This wall crosses the back of a cleaning robot's frame, behind two lift-out tubs, and carries the water pumps. Datum: centre line, mid-body (y to the rear) and floor, in mm.

The side frames' inner faces are at x ±166, with M4 screws at y 171, z 360 and 530. The shelf below has its top at z 306. At z 535 the tubs' rear walls lie at y 178.5. Foam rings 5 thick press on them at x 38, where the hose's rigid 33 mm PVC pipe enters, and at x −92.5.

Behind the wall hang four units, 0.8 kg in all, each on two M4 screws 30 apart in height, centred at (82, 390), (122, 390), (−100, 355) and (−100, 475). A cover strip sits at z 559, with screws at x ±110, y 204, and carries the hinge of a 0.9 kg lid at y 217; two cables rise into it at x 75 and 94, y 197, in snap bushes for 12 mm holes. The rear cover's screws, at x ±154, z 320 and 510, are driven from the front through this wall.

Yearly need: 2,000. Splashes are likely.

The units and the lid weigh 1.7 kg, so 2 mm mild steel is enough. Even ten times the lid's weight, 88 N at 35 mm behind the front face, gives 3.1 N m; if only 100 mm of the top bend bears it, that is 46 MPa against a yield of 235. I cut it by laser, bend three flanges and powder-coat it against splashes.

The wall's front face stands at y 182. That leaves 3.5 mm to the tubs, so the 5 mm foam rings are squeezed by 1.5 mm and seal the hose port. The hole for the pipe is 33.6 mm. At 33.2 mm the powder coat, 0.06 to 0.1 mm thick, would take up the 0.1 mm of play all round; at 33.6 mm at least 0.2 mm is left. The hole's top lies only 3.2 mm from the start of the top bend, where about 6 mm is needed, so bending would pull it out of round. A slot 40 mm long therefore takes the place of the bend above it. It is just as wide as the bend, so the foam ring keeps its flat seat round the hole. A splash that gets through the slot falls on the pipe or close beside it, clear of the units.

A flange turns forward at each side, flat against the frames, with clinch nuts for the M4 screws. These can then be driven from outside with no hand behind the wall. The third flange runs backward along the top, 260 mm wide, and brings its upper face to z 559 for the cover strip. It has two 12 mm holes for the cables and also stiffens the top edge.

Eight 4.5 mm holes take the units' screws. Four 10 mm holes let a driver through to the rear cover's screws. The upper two lie only 3 mm from the side bends, and the cable holes 5 mm from the top bend, so these may come out slightly oval. They can stay: the 8 mm screw heads have 1 mm to spare all round, and the snap bushes' fingers give.

The model, in FreeCAD:

```python
"""Rear bulkhead."""

import FreeCAD as App
import Part
from FreeCAD import Vector

SIDES = (1, -1)
BODY_TOP = 559
SHEET = 2
CLINCH = (5.4, 7.9, 2)
FRAME_X = 166
FLANGE = 22
COVER_SCREW_X = FRAME_X - 12
REAR_BOSS_Z = (320, 510)
BAND_BOSS, STOP_LEAD, FULL_LEAD = (110, 204), (75, 197), (94, 197)
SHELF_Z = 304  # underside of the tank deck
SHELF_TOP = SHELF_Z + SHEET
BULKHEAD_Y = (-54, 182)  # front faces
BULKHEAD_SCREW_Z = (360, 530)
PORT_Z = 535
HOSE_D = 33
WASTE_IN_X = 38
REAR_UNITS = {"pump": (82, 390), "valve": (122, 390), "doser": (-100, 355), "bottle": (-100, 475)}  # x, z; two screws each, 30 apart


def block(x0, x1, y0, y1, z0, z1):
    return Part.makeBox(abs(x1 - x0), abs(y1 - y0), abs(z1 - z0), Vector(min(x0, x1), min(y0, y1), min(z0, z1)))


def bend(centre, first, second, along, thick=SHEET):
    """A right-angled bend of sheet about centre, between two directions, with an inside radius of one thickness."""
    c, a, b = Vector(*centre), Vector(*first), Vector(*second)
    middle = (a + b).normalize()
    inner, outer = [Part.Arc(c + a * r, c + middle * r, c + b * r).toShape() for r in (thick, 2 * thick)]
    end_a, end_b = [Part.makeLine(c + v * thick, c + v * (2 * thick)) for v in (a, b)]
    return Part.Face(Part.Wire([inner, end_b, outer, end_a])).extrude(Vector(*along))


def holes(d, starts, along):
    return [Part.makeCylinder(d / 2, along.Length, start, along) for start in starts]


def both(spots):
    return [(s * x, y) for s in SIDES for x, y in spots]


FAR = 800


def bulkhead_screws(which):
    return [(BULKHEAD_Y[which] - 11, z) for z in BULKHEAD_SCREW_Z]


def bulkhead(which, top):
    """A wall across the frame, with a flange forward at each side."""
    y, r = BULKHEAD_Y[which], 2 * SHEET
    z0, z1 = BULKHEAD_SCREW_Z[0] - 25, BULKHEAD_SCREW_Z[1] + 20
    wall = block(-FRAME_X + r, FRAME_X - r, y, y + SHEET, SHELF_TOP + 2, top)
    sides = []
    for s in SIDES:
        sides.append(bend((s * (FRAME_X - r), y - SHEET, z0), (0, 1, 0), (s, 0, 0), (0, 0, z1 - z0)))
        sides.append(block(s * (FRAME_X - SHEET), s * FRAME_X, y - SHEET, y + SHEET - FLANGE, z0, z1))
    wall = wall.multiFuse(sides).removeSplitter()
    return wall.cut(holes(CLINCH[0], [Vector(-FAR, *spot) for spot in bulkhead_screws(which)], Vector(2 * FAR, 0, 0)))


def rear_unit_screws():
    return [(x, z + s * 15) for x, z in REAR_UNITS.values() for s in SIDES]


y, r, half = BULKHEAD_Y[1], 2 * SHEET, BAND_BOSS[0] + 20
through, up = Vector(0, SHEET, 0), Vector(0, 0, r)

wall = bulkhead(1, BODY_TOP - r).multiFuse([
    bend((-half, y + r, BODY_TOP - r), (0, -1, 0), (0, 0, 1), (2 * half, 0, 0)),
    block(-half, half, y + r, BAND_BOSS[1] + 10, BODY_TOP - SHEET, BODY_TOP),
]).removeSplitter()

cuts = holes(4.8, [Vector(*spot, BODY_TOP - r) for spot in both([BAND_BOSS])], up)
cuts += holes(12, [Vector(*spot, BODY_TOP - r) for spot in (STOP_LEAD, FULL_LEAD)], up)
cuts += holes(10, [Vector(x, y, z) for x, z in both([(COVER_SCREW_X, z) for z in REAR_BOSS_Z])], through)  # for the driver
cuts += holes(HOSE_D + 0.6, [Vector(WASTE_IN_X, y, PORT_Z)], through)  # with room for the powder coat
cuts.append(block(WASTE_IN_X - 20, WASTE_IN_X + 20, y - 1, y + r, BODY_TOP - r, BODY_TOP + 1))  # slot in the bend, which keeps the pipe's hole round
cuts += holes(4.5, [Vector(x, y, z) for x, z in rear_unit_screws()], through)

result = wall.cut(cuts).removeSplitter()
Part.show(result)
```
